A seam welder's ram carries the upper head and passes on up to 7.85 kN from an air cylinder. Heights are from its seat on the head's flange, with new wheels 4 mm apart. The seat, 70 mm across, has four M10 screws on a 44 mm circle that reach 18.6 mm into the ram. Two fixed bronze bushes, 70.00 mm in bore and 70 mm long, begin at 136 and 258 mm; each has a 4 mm oil groove at mid-length. A piston rod screws into the top with a 33 mm long M24 x 2 stud that has a 25 mm spigot. The cylinder's cap closes the space at 476 mm. From here it rises 76 mm and can sink 44 mm as wheels wear. Then the wheel drive pushes sideways with 2.1 kN, 553 mm below the lower bush's middle. Flood water splashes below. Yearly need: 30.

Side load, not the squeeze, is the hard case. At the lowest position 2.1 kN acts 553 mm below the lower bush's middle: 2.1 x 0.553 = 1.16 kN·m, or 34 MPa in a solid 70 mm bar. C45 is ample. The ram is turned, drilled, ground and hard-chromed, because it slides in bronze close to flood water.

- It measures 69.94 mm, which leaves 0.06 mm for oil in the bushes.
- It is 340 mm long. In the normal position it passes right through the upper bush. Sunk by 44 mm it still fills 38 mm of it, but its 1 mm chamfer then lies just above the groove, so only the 33 mm below the groove bear: 1.16 / 0.1035 = 11.2 kN, or 4.9 MPa. Fully raised, it stays 60 mm below the cylinder's cap.
- The top has a 25 mm counterbore that centres the piston rod, above an M24 thread deeper than the stud, so the rod's shoulder seats first.
- The four M10 threads are 24 mm deep, more than the screws reach.

The model, in build123d:

```python
"""Ram."""

from math import cos, radians, sin
from build123d import *

UP = (0, 0, 1)
DOWN = (0, 0, -1)
RIGHT = (1, 0, 0)
BACK = (0, 1, 0)
CUT = Mode.SUBTRACT


def at(x=0, y=0, z=0, way=UP, x_dir=None):
    """A place on a face, with its own z pointing out of that face."""
    return Location(Plane((x, y, z), x_dir or (RIGHT if abs(way[0]) < 0.9 else BACK), way))


def polar(radius, angle):
    return radius * cos(radians(angle)), radius * sin(radians(angle))


RUN = 0.06
PITCH = {3: 0.5, 4: 0.7, 5: 0.8, 6: 1, 8: 1.25, 10: 1.5, 12: 1.75, 16: 2, 20: 1.5, 24: 2, 32: 1.5}
G18, G14, G38, G12, G34 = 9.73, 13.16, 16.66, 20.96, 26.44  # ISO 228
PITCH |= {G18: 0.907, G14: 1.337, G38: 1.337, G12: 1.814, G34: 1.814}
PIPE_DRILL = {G38: 15.5, G12: 19.05, G34: 24.606}  # the last two are 3/4 and 31/32 inch
POINT, TAP_RUN_OUT = 0.3, 3  # a drill's point in diameters; the core hole beyond a thread in pitches
RAM_D = 70
RAM_L = 340
RAM_SCREWS = [polar(22, 45 + 90 * k) for k in range(4)]
RAM_THREAD_L = 24
STUD_D = 24
STUD_L = 33
STUD_SPIGOT_D = 25
STUD_SPIGOT_L = 8


def drill(d, depth, *places):
    with Locations(*places):
        Cylinder(d / 2, depth, align=(Align.CENTER, Align.CENTER, Align.MAX), mode=CUT)


def blind(d, depth, *places):
    """A hole that ends in the drill's point."""
    drill(d, depth, *places)
    with Locations(*[place * at(z=-depth, way=DOWN) for place in places]):
        Cone(d / 2, 0, POINT * d, align=(Align.CENTER, Align.CENTER, Align.MIN), mode=CUT)


def tap_drill(d, pitch=None):
    return PIPE_DRILL.get(d) or round(d - (pitch or PITCH[d]) + 0.01, 1)


def tap(d, depth, *places):
    """A blind thread over its core hole."""
    blind(tap_drill(d), depth + TAP_RUN_OUT * PITCH[d], *places)
    drill(d, depth, *places)


def outline(points, plane=Plane.XY):
    """A closed sketch through (u, v) or (u, v, corner radius)."""
    with BuildSketch(plane) as sketch:
        Polygon(*[p[:2] for p in points], align=None)
        for u, v, radius in [p for p in points if len(p) == 3 and p[2]]:
            fillet(sketch.vertices().sort_by_distance((u, v, 0))[0], radius)
    return sketch.sketch


def section(*points):
    """Half the section of a round piece, through (diameter, z) or (diameter, z, corner radius)."""
    return outline([(d / 2, *rest) for d, *rest in points], Plane.XZ)


def shank(d, z0, z1, edge=1):
    """The section of a round bar with both ends chamfered."""
    return section((0, z0), (d - 2 * edge, z0), (d, z0 + edge), (d, z1 - edge), (d - 2 * edge, z1), (0, z1))


with BuildPart() as part:
    revolve(shank(RAM_D - RUN, 0, RAM_L), Axis.Z)
    tap(STUD_D, STUD_L + 4, at(z=RAM_L))
    drill(STUD_SPIGOT_D, STUD_SPIGOT_L + 1, at(z=RAM_L))
    tap(10, RAM_THREAD_L, *[at(x, y, 0, DOWN) for x, y in RAM_SCREWS])

result = part.part
```
